A touch-scanning head has a bare 1 mm needle hanging 60 mm below its shell, and hands bump it when the machine isn't scanning. Design a removable guard for it. With the needle's tip as datum, the head offers a flat tab whose top is 143 mm above the tip. An M3 thumb screw stands in it 12 mm behind the needle. Under the screw's 13 mm head is a collar 8 mm across and 1.2 mm high. The shell's front face is 7 mm ahead of the needle. When the head is lowered to the work plate with X and Y at home, a stud in the plate has its head, 9.5 mm across, 13.3 mm to the right of the needle and 1 mm ahead of it; the guard must clear that too. The user must take the guard off without tools and without removing the screw, and the needle must not be touched on the way. One goes with each of 2,000 machines a year.

The guard must stand in front of the needle and under its tip, yet leave by a path that never crosses it. A single bent strip that slides off forward does both. I cut it from 1.5 mm DC01 steel, 20 mm wide, then bend, tumble and powder coat it. A moulded guard would need a tool for a shape that three bends can give.

The top lies on the tab. The strip runs down 0.5 mm ahead of the shell, and its foot turns back under the needle with 3 mm below the tip.

The screw's collar drops into an 8.4 mm hole, which locks the guard in place. From that hole a 3.4 mm slot runs out through the rear edge. Three turns of the screw lift the collar 1.5 mm, more than its 1.2 mm height, and the guard slides forward along the shank.

The foot has a 4 mm slot, open to the rear, so it also passes the needle. Behind its heel it narrows to 15 mm, which clears the stud's head by 0.8 mm.

The model, in build123d:

```python
"""Needle guard. The knob's collar lies in a keyhole. With the knob backed out three turns it slides off to the front, guided by the shank.
The needle's tip is at (0, 184, 134); the front is toward -y, and z points up."""

import math
from build123d import *

WORK_H = 60.5
Z_TRAVEL = WORK_H + 0.5  # from just over the tallest work down to the plate
PANEL_T = 1.5
CLEAR = {2: 2.4, 2.2: 2.6, 2.9: 3.4, 3: 3.4, 4: 4.5, 5: 5.5}  # clearance holes by screw
TABLE_Z = 69
PLATE_T = 4
PLATE_Z = TABLE_Z + PLATE_T
HEAD_TAB_Z = 277
GUARD_W = 20
KNOB_Y = 196
NEEDLE_Y = 184
NEEDLE_Z = PLATE_Z + Z_TRAVEL  # at its lowest it touches the plate
GUARD_T, GUARD_Y = PANEL_T, 175
KNOB_COLLAR = 8
GUARD_LOW, GUARD_SLOT, GUARD_FOOT = NEEDLE_Z - GUARD_T - 3, 4, 15  # its foot is slotted for the needle, and narrow to clear the plate's stud
X, Y, Z = Vector(1, 0, 0), Vector(0, 1, 0), Vector(0, 0, 1)
ON_BASE = (Align.CENTER, Align.CENTER, Align.MIN)


def frame(origin, z_dir, x_dir=None):
    """A place given by its origin and its axes."""
    return Plane(origin, x_dir or (Y if abs(Vector(z_dir).X) > 0.9 else X), z_dir).location


def outline(points, radius=0):
    with BuildSketch() as sketch:
        Polygon(*points, align=None)
        if radius:
            fillet(sketch.vertices(), radius)
    return sketch.sketch


def slot(u, v, length, width, turn=0):
    with BuildSketch() as sketch:
        with Locations((u, v)):
            SlotOverall(length, width, rotation=turn)
    return sketch.sketch


def folded(points, t, radius=None):
    """The section of a bent sheet. One of its faces runs through the points; the metal lies to the left of it, or to the right if t is negative."""
    radius, face = radius or abs(t), [Vector(*p) for p in points]
    ways = [(b - a).normalized() for a, b in zip(face, face[1:])]
    normals = [Z.cross(w) for w in ways]
    other = [p + (m + n) * (t / (1 + m.dot(n))) for p, m, n in zip(face, normals[:1] + normals, normals + normals[-1:])]
    with BuildSketch() as sketch:
        Polygon(*[(p.X, p.Y) for p in face + other[::-1]], align=None)
        for k in range(1, len(face) - 1):
            outer, inner = (face[k], other[k]) if ways[k - 1].cross(ways[k]).Z * t > 0 else (other[k], face[k])
            fillet(sketch.vertices().sort_by_distance(outer)[0], radius + abs(t))
            fillet(sketch.vertices().sort_by_distance(inner)[0], radius)
    return sketch.sketch


def prism(plane, sketch, length, mode, taper):
    """Extrudes along the plane's normal, or against it if the length is negative; a positive taper narrows it."""
    face, direction = plane * sketch.face(), plane.z_dir * math.copysign(1, length)
    if not taper:
        return extrude(face, amount=abs(length), dir=direction, mode=mode)
    with BuildPart(mode=Mode.PRIVATE) as drafted:
        extrude(face, amount=abs(length), dir=direction)
        draft([f for f in drafted.faces() if abs(f.normal_at().dot(direction)) < 0.5], Plane(plane.origin, z_dir=direction), taper)
    return add(drafted.part, mode=mode)


def along_x(sketch, x0, x1, mode=Mode.ADD, taper=0):
    """Extrudes a sketch in y and z."""
    prism(Plane.YZ.offset(x0), sketch, x1 - x0, mode, taper)


def along_z(sketch, z0, z1, mode=Mode.ADD, taper=0):
    """Extrudes a sketch in x and y."""
    prism(Plane.XY.offset(z0), sketch, z1 - z0, mode, taper)


def holes(points, direction, d, deep):
    with Locations(*[frame(p, direction) for p in points]):
        Cylinder(d / 2, deep, align=ON_BASE, mode=Mode.SUBTRACT)


t, top = GUARD_T, HEAD_TAB_Z + GUARD_T
with BuildPart() as guard:
    along_x(folded([(KNOB_Y + 9, top), (GUARD_Y + 10, top), (GUARD_Y, top - 10), (GUARD_Y, GUARD_LOW), (NEEDLE_Y + 5, GUARD_LOW)], t), -GUARD_W / 2, GUARD_W / 2)
    for y, width, z in ((KNOB_Y, CLEAR[3], HEAD_TAB_Z), (NEEDLE_Y, GUARD_SLOT, GUARD_LOW)):
        along_z(slot(0, y + 10, 20 + width, width, 90), z, z + t, Mode.SUBTRACT)
    holes([(0, KNOB_Y, HEAD_TAB_Z)], Z, KNOB_COLLAR + 0.4, t)
    heel = GUARD_Y + 2 * t + 0.5
    for side in (-1, 1):
        corners = [(GUARD_W / 2, heel), (GUARD_W / 2, NEEDLE_Y + 6), (GUARD_FOOT / 2, NEEDLE_Y + 6), (GUARD_FOOT / 2, heel + 2)]
        along_z(outline([(side * x, y) for x, y in corners[::side]]), GUARD_LOW, GUARD_LOW + t, Mode.SUBTRACT)

result = guard.part
```
